Main housing of an outdoor air actuator, 800 a year, kept light. Datum: piston axis X crosses vertical pinion axis Z; Y points back.

- Two 120 mm pistons slide along X with up to 8 bar between them. Their seals enter from the ends and work out to x ±101.
- Caps start at ±112, rims at ±133.4. A 4 mm wire, fed in from outside at ±126, holds each against 4.2 kN.
- The pinion enters from below. Its pressed bushes are 60 mm outside (z -74 to -67) and 39 mm (60.5 to 66.5).
- Two M12 stop bolts enter from the front at x ±24.5, z 44, taking up to 15 kN.
- Base, z -74: ISO 5211 F10, M10.
- Top, z 74: four M5, 80 x 30 mm.
- Back: NAMUR pad, G1/4. Port z -24 feeds between the pistons, port z 0 both spring rooms.

Reach: 150 mm sideways. Hosed, -15 to 70 °C.

Pads are needed on four sides, but only near the middle. An extrusion would carry them along all 266 mm, to be milled away. Casting puts them where they work, and 800 a year suits a metal mould. A356 weighs less than half as much as iron.

- **Barrel.** The 7 mm wall sees 0.8 × 60 / 7 = 6.9 MPa. The bore is honed, and greased against wear.
- **Cap keys.** A groove at each end takes half the wire, which enters through a slot underneath. It leaves 4.9 mm of wall.
- **Spring-room air.** A 5 mm gallery runs along a rib at the back. Cross holes at x = ±110 open beyond the pistons' working seals. Shallow reliefs there keep the seals off the holes' edges as they are fitted.
- **Stops.** A front boss gives the bolts about 20 mm of thread: 15,000 / (π × 12 × 20 / 2) = 40 MPa.

The outside is painted.

The part in build123d (millimetres):

```python
"""Housing."""

from math import hypot, radians, sqrt, tan
from build123d import *

BREAK = 0.4  # chamfer on the cut edges that a hand meets
F10 = 102 / sqrt(2)
CASE_R, CASE_X, CASE_Z, BASE, TOP, STOCK = 67, 133, 74, 46, 44.5, 2
LABEL_L, LABEL_H, LABEL_UP = 138, 23, 1.5
STOP_X = 24.5
STOP_Z = 44
STOP_FACE = 61.5
STOP_SPOT = 26
STOP_TOP, STOP_STOCK, STOP_DRAFT = STOP_Z + 16, 1, tan(radians(2))
BORE_R = 60
KEY_X = 126
KEY_D = 4
KEY_W = 4.4
KEY_DEEP = 2.1
KEY_SLOT = 4.5
GALLERY_Y, GALLERY_D, RIB_R, CROSS_X, CROSS_FACE, RIB_FACE = 68, 5, 8, 110, 82, 75
RELIEF_W, RELIEF_DEEP, RELIEF_LEAD = 5.4, 0.7, 1.6  # the piston O-rings pass the cross holes without touching them
PORT_FACE, PORT_PAD, PORT_PITCH, PORT_D, NAMUR = 85, 24, 24, 13.16, (32, 24)  # NAMUR pad with two G1/4 ports; its 3/2 valve feeds the spring rooms with exhaust air
TOP_HOLES = (80, 30)  # VDI/VDE 3845
LOW_R, LOW_BUSH_H, HIGH_R, HIGH_BUSH_H, BUSH_WALL, LAND_GAP = 28, 7, 17.5, 6, 2, 0.15
THRUST_R, THRUST_Z = 23, 60.5
LEAD_L, LEAD_ANGLE = 1.8, 15  # ISO 3601-2 lead-in for the top O-ring, which comes from below
LEAD_R = HIGH_R + LAND_GAP + LEAD_L * tan(radians(LEAD_ANGLE))
DOWN = (Align.CENTER, Align.CENTER, Align.MAX)
ALONG_X = Plane(origin=(0, 0, 0), x_dir=(0, 1, 0), z_dir=(0, 0, -1))  # sketch x is the radius, sketch y runs along X


def section(points):
    """Half section of a round piece from (radius, height) points; a third number rounds that corner."""
    with BuildSketch(mode=Mode.PRIVATE) as half:
        with BuildLine():
            Polyline([p[:2] for p in points], close=True)
        make_face()
        for p in points:
            if len(p) > 2:
                fillet(half.vertices().sort_by_distance((*p[:2], 0))[0], p[2])
    return half.sketch


def turned(points, axis=Axis.Z):
    with BuildPart(mode=Mode.PRIVATE) as piece:
        with BuildSketch(Plane.XZ if axis == Axis.Z else ALONG_X):
            add(section(points))
        revolve(axis=axis)
    return piece.part


def drilled(d, depth, tap=0, tap_depth=0, broken=False):
    """A blind hole down from z = 0, with the drill's point, and a reamed length or a thread at its major diameter."""
    mouth = [(tap / 2, 0), (tap / 2, -tap_depth), (d / 2, -tap_depth)] if tap else [(d / 2, 0)]
    if broken:
        mouth[:1] = [(tap / 2 + BREAK, 0), (tap / 2, -BREAK)]
    return turned([(0, 0), *mouth, (d / 2, -depth), (0, -depth - d / 2 * tan(radians(20)))])


def seams(part, *old):
    """The seams at which the given solids meet in part."""
    return [e for e in part.edges() if all(min(f.distance_to(e @ 0.4) for f in s.faces()) < 1e-3 for s in old)]


def outermost(part, way):
    """The flat face that lies furthest that way."""
    return part.faces().filter_by(Axis((0, 0, 0), way)).sort_by(Axis((0, 0, 0), way))[-1]


BASE_TAP = (8.5, 19, 10, 16)
M5_TAP = (4.2, 10, 5, 8)
PORT_TAP = (11.8, 17.5, PORT_D, 13)
GALLERY_TAP = 8
CROSS_TAP = (GALLERY_D, CROSS_FACE - BORE_R + 1, 6, GALLERY_TAP)


def block(z0, x0, y0, z1, x1, y1, corner, at=(0, 0)):
    """A drafted block with round corners between two heights, by its half sizes at each."""
    with BuildPart(mode=Mode.PRIVATE) as lump:
        for z, x, y in ((z0, x0, y0), (z1, x1, y1)):
            with BuildSketch(Plane((*at, z))):
                RectangleRounded(2 * x, 2 * y, corner)
        loft(ruled=True)
    return lump.part


def housing_blank():
    """The casting's outside, parted at z = 0, with stock on its ends, its two pads and the port face."""
    with BuildPart(mode=Mode.PRIVATE) as barrel:
        with BuildSketch(Plane.YZ) as face:
            with Locations(Rot(0, 0, 90)):
                Circle(CASE_R)
            Polygon((55, -RIB_R - 3), (RIB_FACE + 1, -RIB_R), (RIB_FACE + 1.5, 0), (RIB_FACE + 1, RIB_R), (55, RIB_R + 3), align=None)  # carries the gallery
            fillet([v for v in face.vertices() if v.X > 60 and abs(v.Y) > 1], 3)
        extrude(amount=CASE_X + 2 * STOCK, both=True)
    top = block(25, TOP + 7, TOP + 8, CASE_Z + STOCK, TOP - 0.5, TOP - 0.5, 4)
    base = block(-CASE_Z - STOCK, BASE - 0.5, BASE - 0.5, -18, BASE + 4, BASE + 15, 5)
    with BuildPart(mode=Mode.PRIVATE) as stops:
        with BuildSketch(Plane.XZ.offset(20)) as face:
            Polygon((-STOP_X - 18, 5), (STOP_X + 18, 5), (STOP_X + 15.5, STOP_TOP), (-STOP_X - 15.5, STOP_TOP), align=None)
            fillet(face.vertices().group_by(Axis.Y)[-1], 15)
        extrude(amount=STOP_FACE)
        split(bisect_by=Plane((0, -STOP_FACE - STOP_STOCK, STOP_TOP), z_dir=(0, -1, STOP_DRAFT)), keep=Keep.BOTTOM)
        fillet(stops.faces().sort_by(Axis.Y)[0].edges().filter_by(lambda e: e.center().Z > 10), 2.5)
    with BuildPart(mode=Mode.PRIVATE) as label:
        with BuildSketch(Plane.XZ):
            SlotOverall(LABEL_L, LABEL_H)
        extrude(amount=CASE_R + 5)
        Cylinder(CASE_R + LABEL_UP, 2 * CASE_X, rotation=(0, 90, 0), mode=Mode.INTERSECT)
    depth = (PORT_FACE + STOCK + 0.5 - 44) / 2
    port_pad = [block(0, PORT_PAD, depth, z, PORT_PAD - abs(z) / 30, depth - abs(z) / 30, 3, (0, 44 + depth)) for z in (-38, 14)]
    cross_bosses = [block(0, 8, 6, z, 7.75, 5.75, 2, (x, CROSS_FACE - 6)) for x in (-CROSS_X, CROSS_X) for z in (-7, 7)]
    with BuildPart(mode=Mode.PRIVATE) as blank:
        add([barrel.part, top, base])
        for lump in (top, base):
            fillet(seams(blank.part, barrel.part, lump), 4)
        shell = blank.part
        add(stops.part)
        fillet([e for e in seams(blank.part, shell, stops.part) if e.center().Y < -30 and e.center().Z > 15], 2)
        add([label.part, *port_pad, *cross_bosses])
    return blank.part


HOUSING_INSIDE = [(BORE_R + 0.8, -CASE_X), (BORE_R, 2 - CASE_X), (BORE_R, CASE_X - 2), (BORE_R + 0.8, CASE_X)]
KEY_SEAT = KEY_X + KEY_D / 2  # the groove's flank that bears the key
KEY_LEAD = [(BORE_R + 0.8, KEY_SEAT - KEY_W), (BORE_R - 0.2, KEY_SEAT - KEY_W - 2.5)]  # lets the O-rings pass
KEY_GROOVES = [[(r, side * x) for r, x in [(BORE_R - 0.2, KEY_SEAT), (BORE_R + KEY_DEEP, KEY_SEAT), (BORE_R + KEY_DEEP, KEY_SEAT - KEY_W), *KEY_LEAD]] for side in (-1, 1)]
RELIEF = [(BORE_R - 0.1, RELIEF_W / 2 + RELIEF_LEAD), (BORE_R + RELIEF_DEEP, RELIEF_W / 2)]
RELIEFS = [[(r, x + w) for r, w in RELIEF] + [(r, x - w) for r, w in RELIEF[::-1]] for x in (-CROSS_X, CROSS_X)]
KEY_FLOOR = BORE_R - KEY_D / 2 - 0.5
PORT_Z = (0, -PORT_PITCH)  # port B meets the gallery to the spring rooms, port A the room between the pistons

base_hole, m5_hole, port, cross_hole = drilled(*BASE_TAP), drilled(*M5_TAP, broken=True), drilled(*PORT_TAP, broken=True), drilled(*CROSS_TAP)
stop_hole = turned([(0, 5), (STOP_SPOT / 2, 5), (STOP_SPOT / 2, 0), (6, 0), (6, -35), (0, -35)])
low, high = LOW_BUSH_H - CASE_Z, THRUST_Z + HIGH_BUSH_H
with BuildPart() as housing:
    add(housing_blank())
    Box(2 * CASE_X, 2 * PORT_FACE, 2 * CASE_Z, mode=Mode.INTERSECT)
    for way in ((1, 0, 0), (-1, 0, 0), (0, 1, 0), (0, 0, 1), (0, 0, -1)):
        chamfer(outermost(housing.part, way).edges(), BREAK)
    add([turned(p, Axis.X) for p in ([(0, -CASE_X), *HOUSING_INSIDE, (0, CASE_X)], *KEY_GROOVES, *RELIEFS)], mode=Mode.SUBTRACT)
    add(turned([(0, -CASE_Z), (LOW_R + BUSH_WALL + BREAK, -CASE_Z), (LOW_R + BUSH_WALL, BREAK - CASE_Z), (LOW_R + BUSH_WALL, low), (LOW_R + LAND_GAP, low), (LOW_R + LAND_GAP, 0),
                (THRUST_R + 0.5, 0), (THRUST_R + 0.5, THRUST_Z), (HIGH_R + BUSH_WALL, THRUST_Z), (HIGH_R + BUSH_WALL, high), (LEAD_R, high), (HIGH_R + LAND_GAP, high + LEAD_L),
                (HIGH_R + LAND_GAP, CASE_Z - BREAK), (HIGH_R + LAND_GAP + BREAK, CASE_Z), (0, CASE_Z)]), mode=Mode.SUBTRACT)
    with Locations(Plane.YX.offset(CASE_Z)):
        with GridLocations(F10, F10, 2, 2):
            add(base_hole, mode=Mode.SUBTRACT)
    with Locations(Plane.XY.offset(CASE_Z)):
        with GridLocations(*TOP_HOLES, 2, 2):
            add(m5_hole, mode=Mode.SUBTRACT)
    with Locations(Plane.XZ.offset(STOP_FACE)):
        with Locations((-STOP_X, STOP_Z), (STOP_X, STOP_Z)):
            add(stop_hole, mode=Mode.SUBTRACT)
    chamfer([e for e in housing.edges().filter_by(GeomType.ELLIPSE) if e.is_closed], BREAK)  # the spot faces' rims
    with Locations(Plane((0, PORT_FACE, 0), x_dir=(-1, 0, 0), z_dir=(0, 1, 0))):
        with Locations(*[(0, z) for z in PORT_Z]):
            add(port, mode=Mode.SUBTRACT)
        with Locations((0, PORT_Z[1])):
            Cylinder(3, 40, align=DOWN, mode=Mode.SUBTRACT)
        with Locations((0, -PORT_PITCH / 2)):
            with GridLocations(*NAMUR, 2, 2):
                add(m5_hole, mode=Mode.SUBTRACT)
    with Locations((0, GALLERY_Y, 0)):
        Cylinder(GALLERY_D / 2, 2 * CASE_X, rotation=(0, 90, 0), mode=Mode.SUBTRACT)
    for side in (-1, 1):
        with Locations(Plane((side * CASE_X, GALLERY_Y, 0), z_dir=(side, 0, 0))):
            Cylinder(3, GALLERY_TAP, align=DOWN, mode=Mode.SUBTRACT)
        with Locations(Plane((side * CROSS_X, CROSS_FACE, 0), z_dir=(0, 1, 0))):
            add(cross_hole, mode=Mode.SUBTRACT)
        with BuildSketch(Plane.XY.offset(-KEY_FLOOR)):  # the key is fed in here
            SlotCenterPoint((side * KEY_X, 25), (side * KEY_X, 0), KEY_SLOT)
        extrude(amount=-12, mode=Mode.SUBTRACT)
        rim = [e for e in housing.edges(Select.LAST) if e.center().Z < -KEY_FLOOR - 1 and hypot(e.center().Y, e.center().Z) > CASE_R - 0.1]
        chamfer(rim, BREAK)

result = housing.part
```
